- The end of a button pusher's arm that touches the button.
- Datum: middle of the sole, z up into the arm.
- Arm: a 2.7 mm bore, its mouth at z = 9.7 and its shoulder at z = 15.7. The joint is permanent.
- The cube's side stands 6.75 mm from the axis.
- Load: 12 N push or pull in use; 26 N push for a tenth of a second if the button jams. Buttons may touch only the sole's edge.
- It mustn't mark plastic buttons. Dry rooms, 0 to 40 °C.
- 50,000 a year.

Edge contact is the hard case. The foot is 5.6 mm across, so a button at its rim works on a lever of up to 2.8 mm. On the 2.6 mm stem, 12 N gives 34 N·mm over 1.73 mm³, about 19 MPa, plus 2 in compression. In a jam it reaches some 47 MPa for a moment, near the limit of PC-ABS. A wider foot would bear more softly but load the stem harder. On its edge, a sharp-cornered sole would mark a plastic button: tilted 10° on ABS, a corner moulded to 0.05 mm bears on only 0.06 mm², or some 200 MPa, twice the 100 or so that dents ABS. So the sole's rim is rounded to 1 mm. At the same tilt it bears on 0.22 mm² with about 55 MPa, and in a jam on 0.36 mm² with 72. The rounding leaves a flat 3.6 mm across, which presses with 1.2 MPa when it lies flat on a button.

The foot is 1.3 mm thick and meets the stem in a 0.2 mm radius. The stem runs up to the arm's shoulder, 15.7 mm from the sole, and a small chamfer leads it into the bore. Six millimetres of cemented length give 49 mm², so a 12 N pull shears the bond at only 0.25 MPa.

It is injection moulded, parted along its axis, so the stem needs no draft and fits the bore evenly.

The model, in FreeCAD:

```python
"""Plunger. Origin: the middle of the sole."""

import FreeCAD as App
import Part
from FreeCAD import Vector

LEAD_IN = 0.3
ARM_TOP = 33.9
LEG_L = 15.7
LEG_END = ARM_TOP - LEG_L
FOOT_D, FOOT_T, SOLE, STEM_D, STEM_R = 5.6, 1.3, 8.5, 2.6, 0.2
STEM_GRIP = 6
RIM_R = 1  # round the sole, so that its edge doesn't dent a button
STEM_TOP = LEG_END + STEM_GRIP - SOLE


def circles(shape, radius, z):
    """The circular edges of this radius at height z."""
    return [
        e for e in shape.Edges
        if isinstance(e.Curve, Part.Circle)
        and abs(e.Curve.Radius - radius) < 1e-4
        and abs(e.Curve.Center.z - z) < 1e-4
    ]


foot = Part.makeCylinder(FOOT_D / 2, FOOT_T)
stem = Part.makeCylinder(STEM_D / 2, STEM_TOP)
plunger = foot.fuse(stem).removeSplitter()
plunger = plunger.makeFillet(STEM_R, circles(plunger, STEM_D / 2, FOOT_T))
plunger = plunger.makeChamfer(LEAD_IN / 2, circles(plunger, STEM_D / 2, STEM_TOP))
plunger = plunger.makeFillet(RIM_R, circles(plunger, FOOT_D / 2, 0))

result = plunger
Part.show(result)
```
